The last gear of a toy's drive turns a 4 mm shaft, flattened 1.5 mm from its axis, and also stops it at two angles 90 degrees apart when it runs backwards. Seen from the front, the flat then faces up or to the left. Heights are from the rear plate: the shaft's collar ends at 1.1 mm, the driving gear (12 teeth, module 0.3, 20 degrees, shift +0.2, axis 8.03 mm away, ratio 3.5 to 1) lies from 3.5 to 5.4 with a 9.5 mm wheel on the same axis from 2.2 to 3.5, a front plate with a 5.8 mm bearing bore from 8 to 9, and a sensor beyond that. A nylon pawl between 5.6 and 7.4 mm presents a square end, 3.8 to 5.7 mm below the shaft's axis and 0.9 mm to the right of it, seen from the front; running forwards the gear must push it down by no more than 20 degrees about a pivot 5.5 mm behind that end. The stop carries 0.34 N m; 200,000 a year.

Ratio and centre distance give 42 teeth, shifted by -0.2, on a wheel 1.3 mm wide at 4 mm height. The rest is built round the stop load.

Two 1.8 mm pins stand on a 4.6 mm radius, 90 degrees apart, and reach to 7.5 mm, past the pawl's full width. At 0.34 N m each may see 74 N. So each has a flat that meets the pawl's end squarely, and a buttress back to the hub behind it. Where they leave the shoulder, 1.3 mm from the load, the two are 2.6 by 2.2 mm and bend at about 38 MPa; acetal yields near 65. Their outer edge is 5.5 mm from the axis, which pushes the pawl's end down 1.7 mm, about 18 degrees.

The shaft seat is a D, 3 mm long and 0.08 mm tight; beyond it the bore is free, so only these 3 mm drag as the gear is pressed on. The hub rests on the collar. A shoulder 0.15 mm from the front plate limits end float, and a 5.6 mm journal runs in the plate.

Acetal suits teeth, journal and pins alike, moulded in one piece.

The model, in FreeCAD:

```python
"""Stop gear; z = 0 is the rear plate. Its two pins stop the shaft: the one on -Y with the flat up, the one on -X with the flat to the left."""

import FreeCAD as App
import Part
from FreeCAD import Vector
from math import acos, cos, degrees, radians, sin, sqrt, tan

DRAFT = 0.5
LEAN = tan(radians(DRAFT))
PRESS = 0.04
SHAFT_D = 4
SHAFT_FLAT = 1.5
COLLAR_END = 1.1
MODULE, PRESSURE_ANGLE, SHIFT, BACKLASH, DEDENDUM = 0.3, 20, 0.2, 0.11, 1.45
STOP_TEETH = 42
WHEEL_W = 1.3
STOP_X = 4
PLATE_T, GEARBOX_W, END_PLAY = 1, 8, 0.15
STOP_HUB_D, STOP_SHOULDER_D, STOP_PIN_R, STOP_PIN_D, STOP_BUTTRESS, STOP_PIN_END = 5.6, 6.6, 4.6, 1.8, 2.3, 7.5


def polar(r, angle):
    return Vector(r * cos(radians(angle)), r * sin(radians(angle)), 0)


def post(d, z0, z1):
    """A drafted post that stands on z0 and is d across at z1."""
    root = d / 2 + abs(z1 - z0) * LEAN
    return Part.makeCone(root, d / 2, abs(z1 - z0), Vector(0, 0, z0), Vector(0, 0, 1 if z1 > z0 else -1))


def d_section(d, flat, z):
    x = sqrt((d / 2) ** 2 - flat ** 2)
    left, right = Vector(-x, flat, z), Vector(x, flat, z)
    arc = Part.Arc(left, Vector(0, -d / 2, z), right).toShape()
    return Part.Face(Part.Wire([arc, Part.LineSegment(right, left).toShape()]))


def toothed(teeth, shift):
    """A spur gear's outline, with a tooth on +X."""
    pitch, angle = MODULE * teeth / 2, radians(PRESSURE_ANGLE)
    base, root, tip = pitch * cos(angle), pitch - MODULE * (DEDENDUM - shift), pitch + MODULE * (1 + shift)
    thick = MODULE * (radians(90) + 2 * shift * tan(angle)) - BACKLASH / 2

    def half(r):
        roll = acos(min(base / r, 1))
        return degrees(thick / (2 * pitch) + tan(angle) - angle - tan(roll) + roll)

    radii = (root, pitch + MODULE * shift, tip)
    outline = []
    for k in range(teeth):
        at, step = 360 * k / teeth, 360 / teeth
        outline += [
            Part.Arc(*[polar(r, at - half(r)) for r in radii]).toShape(),
            Part.LineSegment(polar(tip, at - half(tip)), polar(tip, at + half(tip))).toShape(),
            Part.Arc(*[polar(r, at + half(r)) for r in radii[::-1]]).toShape(),
            Part.LineSegment(polar(root, at + half(root)), polar(root, at + step - half(root))).toShape(),
        ]
    return Part.Face(Part.Wire(outline))


wheel = toothed(STOP_TEETH, -SHIFT).extrude(Vector(0, 0, WHEEL_W))
wheel.translate(Vector(0, 0, STOP_X))
hub = post(STOP_HUB_D, STOP_X, COLLAR_END)
shoulder = post(STOP_SHOULDER_D, STOP_X, GEARBOX_W - END_PLAY)

# the journal, which runs in the front plate
journal_z = GEARBOX_W - END_PLAY
journal = Part.makeCylinder(STOP_HUB_D / 2, PLATE_T, Vector(0, 0, journal_z))
journal = journal.makeChamfer(0.15, [e for e in journal.Edges if e.CenterOfMass.z > journal_z + PLATE_T - 0.01])

# each pin has a flat for the pawl's nose, and behind it a buttress to the hub
r = STOP_PIN_D / 2
nose = Vector(r - 0.1, sqrt(r ** 2 - (r - 0.1) ** 2), 0)
sides = Part.makePolygon([
    nose,
    Vector(r - 0.1, r, 0),
    Vector(STOP_HUB_D / 2 - STOP_PIN_R, r, 0),
    Vector(STOP_HUB_D / 2 - STOP_PIN_R - 0.6, -STOP_BUTTRESS, 0),
    polar(r, -60),
])
front = Part.Arc(polar(r, -60), Vector(r, 0, 0), nose).toShape()
pin = Part.Face(Part.Wire([front] + sides.Edges)).extrude(Vector(0, 0, STOP_PIN_END - STOP_X))
pin.translate(Vector(STOP_PIN_R, 0, STOP_X))
pins = [pin.rotated(Vector(0, 0, 0), Vector(0, 0, 1), angle) for angle in (180, 270)]

gear = wheel.multiFuse([hub, shoulder, journal] + pins).removeSplitter()

# the seat that grips the shaft
seat = d_section(SHAFT_D - 2 * PRESS, SHAFT_FLAT - PRESS, STOP_X - 1.5).extrude(Vector(0, 0, 3))
gear = gear.cut(seat)
for z, way in ((STOP_X + 1.5, 1), (STOP_X - 1.5, -1)):
    gear = gear.cut(d_section(SHAFT_D + 0.04, SHAFT_FLAT + 0.02, z).extrude(Vector(0, 0, way * GEARBOX_W)))

result = gear.removeSplitter()
Part.show(result)
```
